Totes of seed bottles need an insert that keeps each bottle upright in a known place. This is its lengthwise strip; a tote takes four, so 96 a year.

The tote is 552 mm long inside. Seven cross strips, 3 mm thick, meet this one at 79 mm pitch about its middle. They are notched from below, up to 77.7 mm above the tote's floor, and drop over this strip.

A bottle is 70 mm across, with straight sides up to 150 mm above the floor. Gripper fingers come down to 162 mm and may pass over any strip, so nothing may reach that high.

The only load is a bottle leaning or being set down. The insert must lift out by hand for washing and go back without tools.

The strip stands 155 mm high. That supports the whole straight side of a bottle and stays 7 mm under the fingers.

It is 551 mm long, so it drops into the 552 mm tote but can't wander by more than 1 mm. The crossing strips hold it upright.

Seven slits come down from the top edge, each 3.3 mm wide for a 3 mm strip. They end at 77.3 mm, just below the 77.7 of the mating notches. Both strips can therefore stand on the tote's floor, with 0.4 mm to spare.

PP sheet, 3 mm thick, washes well and is kind to plastic bottles. With 79 mm pitch it leaves 76 mm for a 70 mm bottle.

Ninety-six strips a year would never repay a mould. Laser cutting makes outline and slits in one go, with nothing left to machine.

The part in build123d (millimetres):

```python
"""Long divider, drawn lying flat: y is the height above the tote's floor, and x = 0 the strip's middle."""

from functools import cache
from build123d import *

CUT = Mode.SUBTRACT


def row(count, pitch, middle=0):
    return [middle + (k - (count - 1) / 2) * pitch for k in range(count)]


TOTE = (400, 560, 255)
TOTE_WALL = 4
DIVIDERS, CELL, DIVIDER_H, DIVIDER_T = (4, 7), 79, 155, 3  # 5 x 6 equal cells, and 37.5 left open at each end of the tote for the flange that carries the gripper


def divider(length, crossings, slit_from_top):
    with BuildPart() as strip:
        with BuildSketch():
            Rectangle(length - 2 * TOTE_WALL - 1, DIVIDER_H, align=(Align.CENTER, Align.MIN))
            with Locations(*[(x, DIVIDER_H * slit_from_top) for x in row(crossings, CELL)]):
                Rectangle(DIVIDER_T + 0.3, DIVIDER_H + 0.4, mode=CUT)
        extrude(amount=DIVIDER_T / 2, both=True)
    return strip.part


@cache
def make_long_divider():
    return divider(TOTE[1], DIVIDERS[1], True)


result = make_long_divider()
```
